Design the piece that joins a drone's motor to its arm. Datum: the motor's vertical axis, at the height of the arm's centre line. The arm is a tube, 20 mm outside and 19 inside, which starts 26 mm from the axis. It has 3 mm holes in its underside at 34 and 54 mm for 2.9 × 6.5 tapping screws, and epoxy will fill a 0.15 mm gap all round. The motor is 36 mm across. Four M3 threads, 4.5 mm deep, lie in its base: one pair 19 mm apart, the other 25, on crossed diagonals at 45° to the arm. A shaft end and clip, 7 mm across, stand 2 mm below the base. Three leads with 4.6 mm plugs leave toward the arm. Thrust is 17 N upward, torque 0.3 N m. The motor needs cooling air, and dew must drain. Its base has three 10 mm air inlets centred 16 mm from the axis, one on the side away from the arm and one at 90° to either hand. Make 800 a year.

At 800 a year a mould pays, and one shot gives seat, wire way and plug together. I use PA6-GF30 for stiffness beside a warm motor.

A cup 42.5 mm across surrounds the motor's foot with at least 1.2 mm of air. Its 3 mm floor lets M3 × 6 screws reach 3 mm into the motor. A 10 mm hole clears the shaft clip. Three of the four 5 mm holes open into the motor's inlets and pass air and water; the motor's base covers the fourth, toward the arm. Screw heads sit in a recess below the floor.

A 22 mm collar stops against the tube. Behind it an 18.7 mm spigot runs 32 mm into the bore. Thrust bends it by only 17 × 26 = 442 N mm at the shoulder. The wire way has a flat floor, so thick plastic remains underneath for the two 2.3 mm screw pilots. Pockets beside the pilots thin that floor against sink marks. The mould parts through the arm's axis, and the cup drafts 1° both ways from there.

The part in CadQuery (millimetres):

```python
"""Motor mount."""

import math
import cadquery as cq

CLEAR = {2: 2.2, 2.5: 2.7, 3: 3.4, 4: 4.5}  # clearance holes
TUBE_D, TUBE_WALL = 20, 0.5
DRAFT = 1
CUP_D, CUP_WALL, CUP_LOW, CUP_HIGH = 42.5, 2, -12, 10
CUP_SEAT, CUP_FLOOR, CUP_HOLE = -3, 3, 10
COLLAR_D, COLLAR_END = 22, 26
SPIGOT_D, SPIGOT_END, SPIGOT_BORE = TUBE_D - 2 * TUBE_WALL - 0.3, 58, 14.4  # the play is the epoxy's bond line
SPIGOT_SCREWS, SPIGOT_PILOT = (34, 54), 2.3
SPIGOT_POCKETS = [(26, 9), (44, 13)]  # middle and length
MOTOR_HOLES = [(s * d / 2 * math.cos(a), s * d / 2 * math.sin(a)) for d, a in ((19, math.pi / 4), (25, -math.pi / 4)) for s in (1, -1)]  # M3 pairs 19 and 25


def cup_rooms():
    """The motor's room above the mount's floor and the screw heads' room under it."""
    bore, lean, under = CUP_D / 2 - CUP_WALL, math.tan(math.radians(DRAFT)), CUP_SEAT - CUP_FLOOR
    motor = cq.Solid.makeCone(bore, bore + 20 * lean, 20, cq.Vector(0, 0, CUP_SEAT), cq.Vector(0, 0, 1))
    heads = cq.Solid.makeCone(bore, bore + 20 * lean, 20, cq.Vector(0, 0, under), cq.Vector(0, 0, -1))
    return cq.Workplane(obj=motor).union(cq.Workplane(obj=heads))


def wire_way(length=SPIGOT_END):
    """The flat-floored bore of the mount's spigot, out to that distance from the motor's axis."""
    start, lean = CUP_D / 2 - CUP_WALL - 2, math.tan(math.radians(DRAFT / 2))
    sections = []
    for x in (start, length):
        r = SPIGOT_BORE / 2 + (x - start) * lean
        floor = CUP_SEAT + 0.4 - (x - start) * lean
        half = math.sqrt(r**2 - floor**2)
        section = (
            cq.Workplane("YZ", origin=(-x, 0, 0))
            .moveTo(-half, floor)
            .lineTo(half, floor)
            .threePointArc((0, r), (-half, floor))
            .close()
        )
        sections.append(section.val())
    return cq.Workplane(obj=cq.Solid.makeLoft(sections, True))


def mount_body():
    """A cup round the motor, with a collar and a spigot that plugs into the arm at -x."""
    lean, r = math.tan(math.radians(DRAFT)), CUP_D / 2
    cup = (
        cq.Workplane("XZ")
        .polyline([(0, CUP_LOW), (r + CUP_LOW * lean, CUP_LOW), (r, 0), (r - CUP_HIGH * lean, CUP_HIGH), (0, CUP_HIGH)])
        .close()
        .revolve(360, (0, 0), (0, 1))
    )
    spigot = (
        cq.Workplane("XY")
        .polyline([(0, 0), (0, COLLAR_D / 2), (-COLLAR_END, COLLAR_D / 2), (-COLLAR_END, SPIGOT_D / 2), (1 - SPIGOT_END, SPIGOT_D / 2),
                   (-SPIGOT_END, SPIGOT_D / 2 - 0.6), (-SPIGOT_END, 0)])
        .close()
        .revolve(360, (0, 0), (1, 0))
    )
    above = cq.Workplane("XY", origin=(0, 0, CUP_HIGH)).box(3 * SPIGOT_END, 2 * CUP_D, COLLAR_D, centered=(True, True, False))
    return cup.union(spigot).cut(above)


def mount_holes():
    """The floor's holes, the screw pilots and the pockets, all cored from underneath."""
    holes = (
        cq.Workplane("XY")
        .circle(CUP_HOLE / 2)
        .pushPoints(MOTOR_HOLES)
        .circle(CLEAR[3] / 2)
        .polarArray(14, 0, 360, 4)  # cooling air and drains
        .circle(2.5)
        .pushPoints([(-x, 0) for x in SPIGOT_SCREWS])
        .circle(SPIGOT_PILOT / 2)
        .extrude(CUP_LOW)
    )
    for middle, length in SPIGOT_POCKETS:  # they thin the floor beside the screws
        outline = cq.Sketch().rect(length, 9).vertices().fillet(2)
        pocket = cq.Workplane("XY", origin=(-middle, 0, CUP_LOW)).placeSketch(outline).extrude(7, taper=2 * DRAFT)
        holes = holes.union(pocket)
    return holes


mount = mount_body()
for hollow in (cup_rooms(), wire_way(), mount_holes()):
    mount = mount.cut(hollow)

result = mount
```
